A drone's fuselage ends in front in a blunt, round nose, which also holds the airspeed probe. This part closes the fuselage there.

1. Datum: the nose tip, x aft.
2. The two side skins, 1.4 mm thick, begin at x 38. Their outside there is about 89 mm wide and reaches from 45 mm below the tip to 61 mm above it. The part must run flush into them, join them firmly and hold both halves in line. The halves close on it from left and right.
3. The probe is a tube of 8 mm, parallel to x and 28 mm below the tip. It stands 204 mm ahead of the tip, weighs 24 g and must not droop or turn. Its air hose leaves from the rear end, inside the fuselage.
4. Landing jolts reach 5 g. Rain and salt spray hit the part head on.
5. Yearly need: 40.

A double-curved cap with a long bore and a recessed lip suits powder printing in PA12, which needs no tool for 40 pieces.

Behind the flush face at x 38 a spigot runs 14 mm into the side skins. It lies 1.5 mm under the outer surface, so 1.4 mm of skin and 0.1 mm of glue fit over it, and its 2 mm ring holds both halves in line. The spigot widens to about 100 mm at its end, while the skins' mouth is only 86 mm wide inside. So it can't be pushed in from the front: the halves must close on it from the sides.

The probe sits in an 8.4 mm bore with glue round it. Printing can leave the bore about 0.3 mm too narrow, which is more than the 0.2 mm of play that an 8.2 mm bore would give. At 8.4 mm at least 0.1 mm is left, so the probe goes in without drilling. The full play of 0.4 mm would let it lean by about 0.6°, so it is propped parallel to x until the glue has set. The bore continues through a sleeve of 13 mm to the end of the spigot at x 52, which gives about 40 mm of bonded length. At 5 g the probe pulls with only 1.2 N, so this length serves mainly to keep it straight. The first 14 mm of the nose are solid; behind them the cap is hollow and open to the rear, where the powder comes out and the hose goes in.

The part in CadQuery (millimetres):

```python
"""Nose cap. x runs aft from the nose tip, y to the right and z up; the tip lies at z 240."""

import math
import cadquery as cq

SKIN = 1.4
GLUE = 0.1
LINER = SKIN + GLUE
LAP = 14
FUSELAGE = ((0, 0, 240, 240, 240, 2), (10, 24, 212, 274, 240, 2), (60, 55, 188, 315, 245, 2.1), (160, 84, 175, 355, 252, 2.3),
            (285, 103, 168, 385, 262, 2.4), (420, 113, 165, 397, 272, 2.5), (620, 118, 164, 401, 285, 2.6), (960, 118, 164, 401, 285, 2.6),
            (1110, 114, 172, 400, 290, 2.6), (1260, 104, 188, 396, 290, 2.5), (1385, 86, 205, 379, 290, 2.3), (1495, 52, 240, 340, 290, 2))
NOSE_CAP_END = 38
SILL_T = 2
PROBE_Z = 212
PROBE_D = 8
PROBE_BOND = 0.2  # the glue line round the probe, which takes up the scatter of the long printed bore


def slab(x0, x1):
    return cq.Workplane("XY", origin=(x0, 0, 0)).box(x1 - x0, 4000, 2000, centered=(False, True, True))


def peg(d, x0, x1):
    """A cylinder along the probe."""
    return cq.Workplane("YZ", origin=(x0, 0, PROBE_Z)).circle(d / 2).extrude(x1 - x0)


def last_below(values, u):
    """Index of the last of the rising values that is not above u."""
    return sum(v <= u for v in values) - 1


def through(knots, values, u):
    """A smooth curve through the values that never overshoots them."""
    rates = [(b - a) / (q - p) for a, b, p, q in zip(values, values[1:], knots, knots[1:])]
    slopes = [rates[0], *(2 * p * q / (p + q) if p * q > 0 else 0 for p, q in zip(rates, rates[1:])), rates[-1]]
    k = min(max(last_below(knots, u), 0), len(rates) - 1)
    h = knots[k + 1] - knots[k]
    t = (u - knots[k]) / h
    return (1 + 2 * t) * (1 - t) ** 2 * values[k] + t * (1 - t) ** 2 * h * slopes[k] + t * t * (3 - 2 * t) * values[k + 1] + t * t * (t - 1) * h * slopes[k + 1]


def row_at(rows, x, wall=0.0):
    """Half width, bottom, top, widest line and fullness at x, one wall under the surface. A body that starts in a point has a round nose."""
    along = (lambda v: math.sqrt(max(v - rows[0][0], 0))) if rows[0][1] == 0 else (lambda v: v)
    knots, columns = [along(r[0]) for r in rows], list(zip(*rows))[1:]
    at = lambda v: [through(knots, c, along(v)) for c in columns]
    w, low, high, mid, n = at(x)
    if wall:
        ball = [(at(x + wall * math.sin(a)), wall * math.cos(a)) for a in map(math.radians, range(-87, 88, 3))]
        w, low, high = min(r[0] - c for r, c in ball), max(r[1] + c for r, c in ball), min(r[2] - c for r, c in ball)
    return w, low, high, mid, n


def arch(x, w, mid, high, n, count=12):
    """Half of a section, from side to side over its crown."""
    fine = [cq.Vector(x, w * math.copysign(abs(math.cos(t)) ** (2 / n), math.cos(t)), mid + high * round(math.sin(t), 12) ** (2 / n)) for t in (k * math.pi / 180 for k in range(181))]
    run = [0]
    for a, b in zip(fine, fine[1:]):
        run.append(run[-1] + (b - a).Length)
    points = [fine[0]]
    for k in range(1, count):
        s = run[-1] * k / count
        i = last_below(run, s)
        points.append(fine[i] + (fine[i + 1] - fine[i]) * ((s - run[i]) / (run[i + 1] - run[i])))
    points.append(fine[-1])
    ways = [cq.Vector(0, 0, math.copysign(run[-1] / count, way * high)) for way in (1, -1)]
    return cq.Edge.makeSpline(points, tangents=ways, parameters=list(range(count + 1)), scale=False)


def steps(x0, x1, count, nose=0.0):
    """Stations from x0 to x1, which crowd together over the share of them that lies in a nose."""
    grade = lambda u: (u * u / (2 * nose) if u < nose else u - nose / 2) / (1 - nose / 2)
    return [x0 + (x1 - x0) * grade(k / (count - 1)) for k in range(count)]


def hull(rows, stations, wall=0.0):
    """A smooth body, or the room in it."""
    sections = []
    for x in stations:
        w, low, high, mid, n = row_at(rows, x, wall)
        upper, lower = arch(x, w, mid, high - mid, n), arch(x, w, mid, low - mid, n)
        sections.append(cq.Wire.assembleEdges([upper, lower]))
    return cq.Workplane(obj=cq.Solid.makeLoft(sections))


def fuselage(wall=0.0):
    stations = steps(0.15, FUSELAGE[-1][0] + 3, 32, nose=0.3)
    return hull(FUSELAGE, stations[2:] if wall else stations, wall)


skin = fuselage().intersect(slab(-1, NOSE_CAP_END))
lap = fuselage(LINER).intersect(slab(NOSE_CAP_END - 1, NOSE_CAP_END + LAP))
room = (
    fuselage(LINER + SILL_T)
    .intersect(slab(14, NOSE_CAP_END + LAP + 1))
    .cut(peg(PROBE_D + 5, 0, NOSE_CAP_END + LAP))
)

result = skin.union(lap).cut(room).cut(peg(PROBE_D + 2 * PROBE_BOND, -10, 80))
```
